The on/off button in the middle of a toy drone controller has to glow when the set is on. Datum: centre of its opening at the case's outer face, y toward the nose, z outward, mm.

- Case: opening 14.2 across, wall 2 thick. A rib 1.1 wide stands behind the wall from y = 7.3 to 9.5, down to z = -5.6.
- Switch: a bought push-push type, travel 2, axis at y = 1.5. Its plunger ends in an oblong 3 x 2, from a shoulder at z = -4 to the tip at z = -1.5.
- Lamp: 3 mm, at y = -4.1, its top at z = -8.3.

It is laid into the case from behind, before the board. It is pushed on blind from outside, after the board is in, and must not come out through the opening. A child may press with 50 N. We need 200,000 a year.

Light has to pass through it, so the button is injection moulded in tinted translucent polycarbonate and hollow from behind. It is 13.5 mm across and stands 2.2 mm proud, so after the full 2 mm of travel its domed middle is still just above the case.

A 16 mm flange behind the wall keeps it in, with 0.4 mm to spare at rest. A slot in the flange runs on the case's rib and stops the button from turning.

The socket sits 1.5 mm off centre, over the plunger. Its mouth is widened by 0.6 mm on each side, because the fitter cannot see the plunger, and crush ribs grip the oblong. A web 1 mm wide seats on the tip over 1 x 2 mm, so 50 N gives 25 MPa, which polycarbonate carries. The top has a sunk bar and arc as the on/off sign. The mould parts behind the flange, where the gate is hidden.

The model, in FreeCAD:

```python
"""Power button. Here z = 0 lies 11 mm behind the case's outer face, which is at z = FACE."""

from math import cos, radians, sin, tan

import FreeCAD as App
import Part
from FreeCAD import Vector

WALL = 2
FACE = 11
KEY_RISE = 0.4  # how far each button can rise off its switch, so that no tolerance holds the switch in
SOCKET_PLAY, CRUSH, CRUSH_D = 0.1, 0.2, 0.6  # sockets are wider than their stems, and grip with ribs that are crushed
BOARD_TOP = -2.5
RIB_T = 1.1
POWER_D, POWER_HOLE, POWER_TOP, POWER_DOME = 13.5, 14.2, 13.2, 0.7
POWER_FLANGE, POWER_FLANGE_T, POWER_WALL = 16, 1.2, 1.3
LATCH_H = 12
LATCH_STEP = 9.5
LATCH_TIP = (3, 2)
LATCH = (0, 1.5)
FUNNEL = 0.6
POWER_Z = FACE - WALL - KEY_RISE - POWER_FLANGE_T


def dome(d, z0, top, rise, edge):
    """A round, drafted button with a domed top."""
    r = d / 2
    crown = (r**2 + rise**2) / (2 * rise)
    middle = Vector(r / 2, 0, top - crown + (crown**2 - (r / 2) ** 2) ** 0.5)
    axis_bottom, axis_top = Vector(0, 0, z0), Vector(0, 0, top)
    foot = Vector(r + (top - rise - z0) * tan(radians(0.6)), 0, z0)
    rim = Vector(r, 0, top - rise)
    profile = Part.Wire([
        Part.makeLine(axis_bottom, foot),
        Part.makeLine(foot, rim),
        Part.Arc(rim, middle, axis_top).toShape(),
        Part.makeLine(axis_top, axis_bottom),
    ])
    body = Part.Face(profile).revolve(Vector(0, 0, 0), Vector(0, 0, 1), 360)
    rim_edges = [e for e in body.Edges if all(abs(v.Z - rim.z) < 1e-5 for v in e.Vertexes)]
    return body.makeFillet(edge, rim_edges)


def arc_edge(*points):
    """An arc through three (x, y) points at z = 0."""
    return Part.Arc(*(Vector(px, py, 0) for px, py in points)).toShape()


def symbol(z, grow):
    """The outlines of the bar and arc at height z, grown all round."""
    r, h = 1 / 2 + grow, (2.5 - 1) / 2
    bar = Part.Wire([
        arc_edge((r, h), (0, h + r), (-r, h)),
        Part.makeLine(Vector(-r, h, 0), Vector(-r, -h, 0)),
        arc_edge((-r, -h), (0, -h - r), (r, -h)),
        Part.makeLine(Vector(r, -h, 0), Vector(r, h, 0)),
    ])

    c, s = cos(radians(5)), sin(radians(5))
    x, y = 2.9 * c, 2.9 * s
    r = 0.9 / 2 + grow
    outer, inner = 2.9 + r, 2.9 - r
    arc = Part.Wire([
        arc_edge((-outer * c, outer * s), (0, -outer), (outer * c, outer * s)),
        arc_edge((outer * c, outer * s), (x - r * s, y + r * c), (inner * c, inner * s)),
        arc_edge((inner * c, inner * s), (0, -inner), (-inner * c, inner * s)),
        arc_edge((-inner * c, inner * s), (-x + r * s, y + r * c), (-outer * c, outer * s)),
    ])
    return bar.translated(Vector(0, 2.3, z)), arc.translated(Vector(0, 0.1, z))


def latch_rect(dx, dy, z):
    """A rectangular outline centred on the latch at height z."""
    x, y = LATCH
    corners = [(-dx, -dy), (dx, -dy), (dx, dy), (-dx, dy), (-dx, -dy)]
    return Part.makePolygon([Vector(x + cx / 2, y + cy / 2, z) for cx, cy in corners])


def latch_box(dx, dy, z0, z1):
    """A box centred on the latch, from z0 to z1."""
    return Part.makeBox(dx, dy, z1 - z0, Vector(LATCH[0] - dx / 2, LATCH[1] - dy / 2, z0))


roof, seat = POWER_TOP - 2.2, BOARD_TOP + LATCH_STEP
length, width = LATCH_TIP

button = dome(POWER_D, POWER_Z, POWER_TOP, POWER_DOME, 0.6)
flange = Part.makeCylinder(POWER_FLANGE / 2, POWER_FLANGE_T, Vector(0, 0, POWER_Z))  # keyed flange
key_x, key_y = RIB_T + 0.7, POWER_FLANGE - POWER_HOLE
key = Part.makeBox(
    key_x, key_y, POWER_FLANGE_T, Vector(-key_x / 2, POWER_FLANGE / 2 - key_y / 2, POWER_Z)
)
core = POWER_D / 2 - POWER_WALL
cavity = Part.makeCone(
    core + (roof - POWER_Z) * tan(radians(1)), core, roof - POWER_Z, Vector(0, 0, POWER_Z)
)
button = button.fuse(flange).cut(key).cut(cavity)

# socket with a funnel, and a web that seats on the plunger's tip
corner = 1.2
block_x, block_y = length + 2.6 - 2 * corner, width + 2.6 - 2 * corner
block = Part.makeLoft(
    [
        latch_rect(block_x, block_y, roof).makeOffset2D(corner).Wires[0],
        latch_rect(block_x, block_y, seat)
        .makeOffset2D(corner - (roof - seat) * tan(radians(1)))
        .Wires[0],
    ],
    True,
    True,
)
socket = latch_box(length + SOCKET_PLAY, width + SOCKET_PLAY, seat, roof)
x, y = ((side - CRUSH + CRUSH_D) / 2 for side in LATCH_TIP)
crush_ribs = [
    Part.makeCylinder(CRUSH_D / 2, roof - seat, Vector(LATCH[0] + dx, LATCH[1] + dy, seat))
    for dx, dy in [(x, 0), (0, y), (-x, 0), (0, -y)]
]
web = latch_box(1, width + 1, BOARD_TOP + LATCH_H, roof)
funnel_x, funnel_y = length + 2 * FUNNEL, width + 2 * FUNNEL
narrowing = 2 * tan(radians(38))
funnel = Part.makeLoft(
    [
        latch_rect(funnel_x, funnel_y, seat),
        latch_rect(funnel_x - narrowing, funnel_y - narrowing, seat + 1),
    ],
    True,
    True,
)
button = button.fuse(block).cut(socket).multiFuse(crush_ribs + [web]).cut(funnel)

# sunk bar and arc
for low, high in zip(symbol(POWER_TOP - 0.6, 0), symbol(POWER_TOP + 0.4, tan(radians(15)))):
    button = button.cut(Part.makeLoft([low, high], True, True))

result = button.removeSplitter()
Part.show(result)
```
